Thin flat walls of stainless 304 on both sides of a water space would bulge under its head, so ties must hold them together: two under the chamber's floor, two at each side, lying level, and two upright behind it. The gap is 24 mm, and the chamber's walls run 478 mm back from the front panel; the tie is fixed to the chamber first, then the outer wall closes over it and can be reached only from outside, through 6 mm holes every 100 mm, centred 9 mm to one side of the tie's line. Warm water must still circulate past, the floor ties each hold a strip about 200 mm wide against 7.3 kPa, and at eight to a cabinet the need is 24,000 a year.

The tie needs a flat foot on each wall and a web between them, so it is a channel folded from 1.2 mm stainless 304, the walls' own metal, which welds to them and does not rust. At 24,000 a year a blanking tool pays.

It is 23.9 mm high, so the outer wall closes over it with 0.1 mm to spare and the plug welds have almost no gap to fill. The feet are 16 mm wide. A 6 mm weld centred 9 mm from the web ends at 12 mm and leaves 4 mm of steel beyond it.

The length is 440 mm, which leaves water free to pass at both ends. At the sides the ties lie across the rising warm water and would nearly shut the gap, so nine 10 mm holes, 50 mm apart, pierce the web. They cost little strength: each 50 mm carries 0.0073 x 200 x 50 = 73 N on 40 x 1.2 mm, or 1.5 MPa.

The part in CadQuery (millimetres):

```python
"""Stay."""

import cadquery as cq

T = 1.2
WATER = 24
STAY_L = 440
STAY_W = 16
STAY_H = WATER - 0.1

inside = (
    cq.Workplane("XY", origin=(T, 0, T))
    .box(STAY_W - T, STAY_L, STAY_H - 2 * T, centered=(False, True, False))
    .edges("|Y and <X")
    .fillet(T)
)

holes = (
    cq.Workplane("YZ")
    .pushPoints([(y, STAY_H / 2) for y in range(-200, 201, 50)])
    .circle(10 / 2)
    .extrude(3, both=True)
)

result = (
    cq.Workplane("XY")
    .box(STAY_W, STAY_L, STAY_H, centered=(False, True, False))
    .edges("|Y and <X")
    .fillet(2 * T)
    .cut(inside)
    .cut(holes)
)
```
